Foosball players keep score by pushing a marker along a strip at the end of the table.
- The strip is 17.5 mm wide and 2.5 mm thick. Its underside is 5.5 mm above the deck.
- It shows eleven marks, for 0 to 10, at 13.7 mm pitch and centred between two end posts. The posts' faces are 154 mm apart and must stop the marker exactly on the first and last mark.
- The marker frames one mark at a time, moves with one finger and stays put when the table is knocked.
- It must not lift off. It can be threaded on from the strip's end before the posts are fitted. The strip's round feet, 6.8 mm across, stand on its centre line.
- 40,000 a year, in a colour that children notice.

The outer marks lie 8.5 mm from the posts, so the marker is 17 mm long and its window sits in the middle. The window is 9 mm long, less than the 13.7 mm pitch, so only one mark shows.

It is a coloured ABS moulding with 1.5 mm walls that wraps the strip with 0.2 mm of play a side. Two lips reach 1 mm under the strip's edges and keep it from lifting; the 15.5 mm between them passes the feet. The lips are 8 mm long and lie straight below the window. The mould's steel reaches them through it, and the tool needs no side slides.

Play alone would let the marker drift. A small round pip on each inner side therefore stands 0.15 mm into the strip's edge. The thin side walls spring outward and press the pips on, which gives a light, steady friction. The force wants a trial on first mouldings.

CAD program (FreeCAD, mm):

```python
"""Score slider."""

import math

import FreeCAD as App
import Part
from FreeCAD import Vector

DRAFT = 1
STRIP_WIDTH = 17.5
STRIP_LOW = 5.5
STRIP_TOP = 8
POST_TOP = 13.5
SLIDER_LENGTH, SLIDER_WALL, WINDOW, SLIDER_PLAY = 17, 1.5, 9, 0.2


def rectangle(width, length, z):
    x, y = width / 2, length / 2
    return Part.makePolygon(
        [Vector(-x, -y, z), Vector(x, -y, z), Vector(x, y, z), Vector(-x, y, z), Vector(-x, -y, z)]
    )


def drafted(width, length, low, high, taper=DRAFT):
    """A hollow as a mould's steel forms it: a rectangle at z = low that tapers toward z = high."""
    growth = 2 * (high - low) * math.tan(math.radians(-taper))
    return Part.makeLoft(
        [rectangle(width, length, low), rectangle(width + growth, length + growth, high)], True, True
    )


SLIDER_INSIDE, SLIDER_LOW = STRIP_WIDTH + 2 * SLIDER_PLAY, STRIP_LOW - SLIDER_PLAY - SLIDER_WALL


def slider_channel():
    return drafted(SLIDER_INSIDE, 2 * SLIDER_LENGTH, SLIDER_LOW, STRIP_TOP)


def slider_window():
    return drafted(SLIDER_INSIDE, WINDOW, SLIDER_LOW, POST_TOP, -DRAFT)


def outline(z):
    """The slider's rounded outline at height z; the draft shrinks its corner radius too."""
    core = rectangle(SLIDER_INSIDE + 2 * SLIDER_WALL - 2 * 0.6, SLIDER_LENGTH - 2 * 0.6, z)
    radius = 0.6 - (z - SLIDER_LOW) * math.tan(math.radians(DRAFT))
    return Part.Face(core).makeOffset2D(radius).Faces[0].OuterWire


slider = Part.makeLoft([outline(SLIDER_LOW), outline(STRIP_TOP + SLIDER_WALL)], True, True)
slider = slider.cut(slider_channel()).cut(slider_window())

# lips under the strip
lips = [
    Part.makeBox(2.4, WINDOW - 1, SLIDER_WALL, Vector(x - 2.4 / 2, -(WINDOW - 1) / 2, SLIDER_LOW))
    for x in (-SLIDER_INSIDE / 2, SLIDER_INSIDE / 2)
]

# pips that press on its edges
pips = [
    Part.makeCylinder(0.75, STRIP_TOP - STRIP_LOW, Vector(x, 0, STRIP_LOW - SLIDER_PLAY))
    for x in (-STRIP_WIDTH / 2 - 0.6, STRIP_WIDTH / 2 + 0.6)
]

result = slider.multiFuse(lips + pips).removeSplitter()
Part.show(result)
```
